This sheet builds up the 32 mm long iron core of a 400 W servo motor's stator; 1,280,000 are needed a year. All positions are from the motor axis.

- Outside: an aluminium frame, bore 72 JS7, is shrunk on hot and runs at 85 °C. At 15° a 2.5 mm pin stands in to radius 34.9 and sets the angle.
- Inside: an eight-pole magnet rotor, 35.4 across, turning at up to 4500 rpm.
- Windings: twelve coils, the first centred at 15°, each of 68 turns of 0.66 mm wire on 0.25 mm slot film. A 1.6 mm needle winds them in place from the bore.
- End insulators: each has four 1.5 mm pegs, 2 long, at radius 33.5 and 45°, 135°, 225°, 315°.

The core must hold together before winding. Peak torque is 3.8 N m.

Flux alternates at up to 4 × 75 = 300 Hz, so the core needs thin insulated sheet: 0.5 mm M400-50A. At this quantity a progressive die makes each one as a closed ring.

Twelve teeth 5.2 mm wide carry the coils. Each sends half its flux either way round the rim, which needs 2.6 mm; the rim is about 3.0 mm behind the slots. Slot mouths of 2.6 mm pass the 1.6 mm needle, and the tooth tips beside them retain the film. The 36.4 mm bore clears the rotor by 0.5 mm.

The outside is 72.09 mm, so the frame grips by 0.09 when cold and by about half of that when warm. A notch 2.6 wide and 1.3 deep runs on the pin.

Four half-sheared pegs, 1.2 mm across and 0.25 high, lock each sheet into the next in the die. They lie behind teeth, where the rim is deepest, as do the four 1.6 mm holes for the insulators' pegs.

With these pegs in every sheet, the die would also lock each core of 64 sheets to the next, 0.25 mm deep. So one sheet in 64, at the end where the pegs would stand out, has four 1.18 mm holes right through in their place. Its neighbour's pegs still press into them, and the cores come apart. The die makes 20,000 of these end sheets a year, and 1,260,000 with pegs. The program builds both: `result` is the sheet with pegs, `end_lamination` the one with holes.

CAD program (build123d, mm):

```python
"""Stator lamination."""

import math
from build123d import *

DOWEL_D = 2.5
STATOR_SEAT = 72
TEETH = 12
SHEET = 0.5
STATOR_D, STATOR_BORE = STATOR_SEAT + 0.09, 36.4  # the frame is shrunk on; 0.05 of this is left when it is hot
TOOTH_W, TOOTH_FROM, TOOTH_TO, TIP_FROM, SLOT_MOUTH = 5.2, 20, 32, 18.7, 2.6
HALF_PITCH = 180 / TEETH
LOCK_D, LOCK_H, LOCK_PRESS, LOCKS = 1.2, 0.25, 0.02, 4  # half-sheared pegs lock each sheet of stator and rotor into the next, in the die
YOKE_R = 33.5
YOKE_HOLE = 1.6
STATOR_NOTCH_W, STATOR_NOTCH_DEPTH, STATOR_NOTCH_R = DOWEL_D + 0.1, 1.3, 0.3
SLOT_BOTTOM_R = 2
BOTTOM = (Align.CENTER, Align.CENTER, Align.MIN)


def slope(degrees):
    return math.tan(math.radians(degrees))


def turned_by(point, degrees):
    c, s = math.cos(math.radians(degrees)), math.sin(math.radians(degrees))
    return (point[0] * c - point[1] * s, point[0] * s + point[1] * c)


def rounded_outline(corners):
    """A polygon through corners (x, y) or (x, y, radius), listed anticlockwise."""
    with BuildSketch() as outline:
        Polygon(*[c[:2] for c in corners], align=None)
        for radius in sorted({c[2] for c in corners if len(c) == 3}):
            places = [c[:2] for c in corners if c[2:] == (radius,)]
            fillet(outline.vertices().filter_by(lambda v: any(math.dist((v.X, v.Y), p) < 0.001 for p in places)), radius)
    return outline.sketch


TOOTH_ANGLES = [HALF_PITCH + 2 * HALF_PITCH * k for k in range(TEETH)]
STATOR_LOCKS, YOKE_PLACES = [[turned_by((YOKE_R, 0), a) for a in TOOTH_ANGLES[first::TEETH // LOCKS]] for first in (2, 1)]


def on_tooth(along, across):
    """A point beside the tooth at +HALF_PITCH, on the side of the slot that lies along X."""
    return turned_by((along, -across), HALF_PITCH)


def tooth_half_width(along, gap):
    """How far from a tooth's middle one may go and stay gap / 2 short of the slot's."""
    return along * slope(HALF_PITCH) - gap / 2 / math.cos(math.radians(HALF_PITCH))


def both_sides(upper):
    return [(c[0], -c[1], *c[2:]) for c in upper if c[1]] + upper[::-1]


def slot_wall():
    """One side of a slot, from the tooth's tip to the middle of the slot's bottom."""
    return [on_tooth(TIP_FROM, tooth_half_width(TIP_FROM, SLOT_MOUTH)), on_tooth(TOOTH_FROM, TOOTH_W / 2), on_tooth(TOOTH_TO, TOOTH_W / 2), (TOOTH_TO / math.cos(math.radians(HALF_PITCH)), 0)]


def slot_corners():
    tip, root, back, middle = slot_wall()
    return both_sides([(STATOR_BORE / 2 - 1.5, SLOT_MOUTH / 2), tip, (*root, 0.3), (*back, 0.3), (*middle, SLOT_BOTTOM_R)])


def slotted_ring(outside, bore):
    with BuildSketch() as ring:
        Circle(outside / 2)
        Circle(bore / 2, mode=Mode.SUBTRACT)
        with PolarLocations(0, TEETH):
            add(rounded_outline(slot_corners()), mode=Mode.SUBTRACT)
    return ring.sketch


def stator_notch():
    with BuildSketch() as outline:
        with PolarLocations(STATOR_D / 2, 1, HALF_PITCH):
            RectangleRounded(2 * STATOR_NOTCH_DEPTH, STATOR_NOTCH_W, STATOR_NOTCH_R)
    return outline.sketch


with BuildPart() as blank:
    with BuildSketch():
        add(slotted_ring(STATOR_D, STATOR_BORE))
        add(stator_notch(), mode=Mode.SUBTRACT)
        with Locations(*YOKE_PLACES):
            Circle(YOKE_HOLE / 2, mode=Mode.SUBTRACT)
    extrude(amount=SHEET)

with BuildPart() as lamination:
    add(blank.part)
    with Locations(*STATOR_LOCKS):
        Cylinder(LOCK_D / 2, SHEET + LOCK_H, align=BOTTOM)
        Cylinder((LOCK_D - LOCK_PRESS) / 2, LOCK_H, align=BOTTOM, mode=Mode.SUBTRACT)

with BuildPart() as end_lamination:  # one sheet in 64: it takes its neighbour's pegs and has none, so the cores come apart
    add(blank.part)
    with Locations(*STATOR_LOCKS):
        Hole((LOCK_D - LOCK_PRESS) / 2)

result = lamination.part
```
